Three flexing leads hang in a loop between a robot's fixed electronics tray and its lift, and this bracket holds their fixed end. The datum is the vertical axis of the lead bundle where it meets the tray's top face. A bought clamp grips the bundle 32 mm above the tray; its flat back stands 10 mm from the axis, and its M6 screw sits 18.5 mm to one side. The tray offers two M5 threads, 34 and 46 mm behind the axis and 9 mm to that same side, and a circuit board begins 61 mm behind it. The leads flex with every 60 mm lift stroke, and a snag may pull with 50 N. The machine runs indoors; 300 brackets are needed each year.

The clamp needs an upright face and the tray a flat foot, so the part is one strip of 4 mm mild steel with a single bend of 4 mm inside radius. It is laser-cut, bent, tapped and zinc plated.

The upright is 44 mm high, 12 mm past the clamp's screw. That screw goes into an M6 thread in the sheet itself, so the clamp can be opened from the front with no nut to hold. Four turns of thread are enough for a cable clamp.

The foot is 46 mm long and ends 5 mm short of the circuit board. Its two 5.5 mm holes lie one behind the other, and two screws keep it from turning.

The strip is 40 mm wide. A 50 N snag at the clamp bends the upright with about 1.6 N m, or 15 MPa, so it stays still while the leads flex.

The part in CadQuery (millimetres):

```python
"""Tray bracket. Its foot lies on z = 0 and the clamp's back on y = 0; the leads' axis stands at x = -9, y = 10."""

import cadquery as cq

CLEAR = {3: 3.4, 4: 4.5, 5: 5.5, 6: 6.6, 8: 9}  # ISO 273, medium
PLATE_T = 6
TRAY_Z = 150
TRAY_TOP = TRAY_Z + PLATE_T
CLIP_TAB = (11, 2)
LOOP_CLIP_Z = 188
LOOP_CLIP_D = 15
LOOP_BRACKET, LOOP_BRACKET_SHIFT, LOOP_FEET = (40, 46, 12), 9, [(0, -24), (0, -36)]  # width, foot, and length past the clip; its middle beside the leads
LOOP_CLIP_SCREW = LOOP_CLIP_D / 2 + CLIP_TAB[0] - LOOP_BRACKET_SHIFT
BRACKET_T, BRACKET_R = 4, 4

reach = LOOP_CLIP_Z - TRAY_TOP
width, foot, past = LOOP_BRACKET
bend = BRACKET_T + BRACKET_R

bracket = (
    cq.Workplane("YZ")
    .moveTo(-foot, 0)
    .lineTo(-bend, 0)
    .tangentArcPoint((0, bend), relative=False)
    .lineTo(0, reach + past)
    .lineTo(-BRACKET_T, reach + past)
    .lineTo(-BRACKET_T, bend)
    .tangentArcPoint((-bend, BRACKET_T), relative=False)
    .lineTo(-foot, BRACKET_T)
    .close()
    .extrude(width / 2, both=True)
)

foot_holes = cq.Workplane("XY").pushPoints(LOOP_FEET).circle(CLEAR[5] / 2).extrude(BRACKET_T)
clip_hole = cq.Workplane("XZ").moveTo(LOOP_CLIP_SCREW, reach).circle(6 / 2).extrude(BRACKET_T)

result = bracket.cut(foot_holes).cut(clip_hole)
```
